The last piece of a robot's welding torch guides argon round the wire and shields the contact tip. It sits closest to the arc and is changed by hand.

It screws onto a cooled brass seat. Datum is the seat's shoulder, 28 mm wide; distances run toward the arc. The seat has an outside thread M24 × 1.5 from 3 to 11 mm.

Live parts stand on the centre line, and the new piece must not touch them. A holder, 14 mm wide, reaches to 30 mm and lets the gas out through side holes at 16 mm. The contact tip follows, 10 mm wide to 42 mm and then tapering to 6 mm at its end, 52 mm from the datum.

Spatter builds up inside and is scraped out. The torch works at up to 550 A. We fit 300 a year.

So close to the arc, heat must get away to the cooled seat quickly, and copper carries it best. I turn the nozzle from bar and chrome it against spatter.

The M24 × 1.5 thread is 14 mm long and ends before the gas holes at 16 mm. The rear face, 27 mm wide inside its 0.5 mm chamfer, screws up tight against the seat's shoulder and passes heat there too.

From the thread a smooth 22.5 mm bore runs to 36 mm. It leaves a 4.25 mm gap round the holder, where the gas can spread. Then bore and outside taper together, to 16 mm and 20 mm at the mouth, so the gas is gathered round the wire and the torch gets into corners.

The nozzle is 54 mm long and shields the tip by 2 mm. The wall is 2.75 mm at the barrel and 2 mm at thread and mouth.

The part in build123d (millimetres):

```python
"""Gas nozzle. z runs toward the arc, and the datum, the seat's shoulder, lies at z = 6."""

from build123d import *

def chamfered(profile):
    """A turned profile's corners as (radius, z), with its chamfers worked in."""
    points, out = [Vector(p[0] / 2, p[1]) for p in profile], []
    for k, (p, given) in enumerate(zip(points, profile)):
        beside = (points[k - 1], points[(k + 1) % len(points)])
        out += [p + (q - p).normalized() * given[2] for q in beside] if len(given) > 2 else [p]
    return [(p.X, p.Y) for p in out]


def turned(profile, face=Plane.XY):
    """The profile revolved about the face's normal."""
    with BuildPart() as part:
        with BuildSketch(Plane.XZ):
            Polygon(*chamfered(profile), align=None)
        revolve(axis=Axis.Z)
    return part.solid().moved(face.location)


LEAD_IN = 0.5
FINE = 1.5
NOZZLE_THREAD = (24, 17, 9)
NOZZLE_INSIDE = (NOZZLE_THREAD[0], 6, 20)


def stretch(d, z0, z1):
    return [(d, z0), (d, z1)]


NOZZLE_D, NOZZLE_CONE, NOZZLE_END, NOZZLE_MOUTH = 28, 42, 60, 16
GAS_NOZZLE = [*stretch(*NOZZLE_INSIDE), *stretch(NOZZLE_INSIDE[0] - FINE, NOZZLE_INSIDE[2], NOZZLE_CONE), (NOZZLE_MOUTH, NOZZLE_END), (20, NOZZLE_END), (NOZZLE_D, NOZZLE_CONE),
              (NOZZLE_D, NOZZLE_INSIDE[1], LEAD_IN)]

with BuildPart() as nozzle:
    add(turned(GAS_NOZZLE))

result = nozzle.part
```
